Between a motor's shaft and its magnets sits this core, which carries their flux and up to 0.3 N·m at 20,000 rpm. Measured back from the shaft's 8.2 mm collar, the shaft is 6.522 mm across from 1 to 11 mm and 6.4 mm beyond. Two rows of arc magnets, each 10 mm long with an inner diameter of 11 mm, are glued on from 1.5 to 21.5 mm, and a ring of 9 mm bore and 1.5 mm width closes each end. The motor sells 1,000 a year.

The flux of four poles has to turn round inside the magnets, so the core must be magnetic steel. C45 does that and is strong enough for a press fit. It is a plain turned bush with a reamed bore.

The bore is 6.5 H7. On the 6.522 mm land it grips without a key, which would upset the balance; on the rest of the shaft it is free. Lead-ins of 0.3 mm start it straight, and one end stops on the collar.

Outside, the middle 20 mm is 10.96 mm across, which leaves 0.02 mm a side for glue under the magnets. Each end steps down to a neck of 8.96 mm, 1.5 mm long, that centres a ring. The steps also mark where the magnet rows begin and end.

The part in FreeCAD (millimetres):

```python
"""Rotor core."""

import FreeCAD as App
import Part
from FreeCAD import Vector

BREAK = 0.2  # chamfer of each neck's outer edge
LEAD_IN = 0.3
CORE_SEAT_D = 6.5
GLUE_PLAY = 0.04
MAGNET_L = 10
MAGNET_ROWS = 2
CORE_D, CORE_NECK_D = 11, 9  # a balance ring sits on the neck at each end
RING_T = 1.5
SLEEVE_L = MAGNET_ROWS * MAGNET_L + 2 * RING_T


def rims(part, d, z):
    """The round edges of diameter d at height z."""
    return [e for e in part.Edges if isinstance(e.Curve, Part.Circle) and abs(2 * e.Curve.Radius - d) < 1e-3 and abs(e.Curve.Center.z - z) < 1e-3]


def tube(d, bore, length, outer_chamfer=0, inner_chamfer=0):
    piece = Part.makeCylinder(d / 2, length).cut(Part.makeCylinder(bore / 2, length))
    for size, across in ((outer_chamfer, d), (inner_chamfer, bore)):
        if size:
            piece = piece.makeChamfer(size, rims(piece, across, 0) + rims(piece, across, length))
    return piece


neck = tube(CORE_NECK_D - GLUE_PLAY, CORE_SEAT_D, SLEEVE_L, BREAK, LEAD_IN)
body = tube(CORE_D - GLUE_PLAY, CORE_SEAT_D, MAGNET_ROWS * MAGNET_L).translated(Vector(0, 0, RING_T))

result = neck.fuse(body)
Part.show(result)
```
